Design the lid for the round opening in the floor of a turntable's yoke, through which fitters reach the main screws and cable couplers. From the seat's face and centre: the opening is 144 mm across, the seat round it is 181 mm across and lies 5 mm below the floor, and four M4 threads, 10 mm deep, sit at 81 mm radius, the first at 70° from the left-right line. The tilting cradle passes 34 mm above the seat. Somebody may lean on the lid with 300 N while loading the table. It lives indoors and is painted to match; the yearly need is 30.

A flat disc is enough, since the seat carries it all round. It is 180 mm across, which leaves a 0.5 mm seam, and rests on an 18 mm wide rim.

Thickness comes from the hand that leans on it. With 300 N on a 20 mm patch in the middle of the 144 mm opening, a 4 mm plate sees about 32 MPa. 5052-H32 yields near 190 MPa, so it won't take a set. At 4 mm the lid also ends 1 mm below the floor, out of the way of tools and fixtures.

Four M4 screws are countersunk, so no head stands up where things are slid across. The head's cone is about 2.2 mm deep and leaves a straight hole beneath it. The disc is laser cut, which needs no tooling for 30 a year, then drilled and countersunk in a jig and painted.

The model, in FreeCAD:

```python
"""Floor cover."""

import math

import FreeCAD as App
import Part
from FreeCAD import Vector

CLEARANCE = {3: 3.4, 4: 4.5, 5: 5.8, 6: 6.6, 8: 9, 10: 11}
CONE_HEAD = 2.24  # ISO 10642 head, in thread diameters
FLOOR_COVER_D = 180
FLOOR_COVER_T = 4
FLOOR_SCREW_R = 81


def countersunk(size, point, depth):
    drilled_r = CLEARANCE[size] / 2
    head_r = CONE_HEAD * size / 2
    sink = head_r - drilled_r  # 90 degree cone
    hole = Part.makeCylinder(drilled_r, depth, point - Vector(0, 0, depth))
    cone = Part.makeCone(drilled_r, head_r, sink, point - Vector(0, 0, sink))
    return hole.fuse(cone)


def polar(radius, angle, z=0):
    c, s = math.cos(math.radians(angle)), math.sin(math.radians(angle))
    return Vector(radius * c, radius * s, z)


def circle_of(count, radius, z, start=0):
    return [polar(radius, start + k * 360 / count, z) for k in range(count)]


diameter = FLOOR_COVER_D
thickness = FLOOR_COVER_T

piece = Part.makeCylinder(diameter / 2, thickness)
for point in circle_of(4, FLOOR_SCREW_R, FLOOR_COVER_T, 70):
    piece = piece.cut(countersunk(4, point, FLOOR_COVER_T))

result = piece.removeSplitter()
Part.show(result)
```
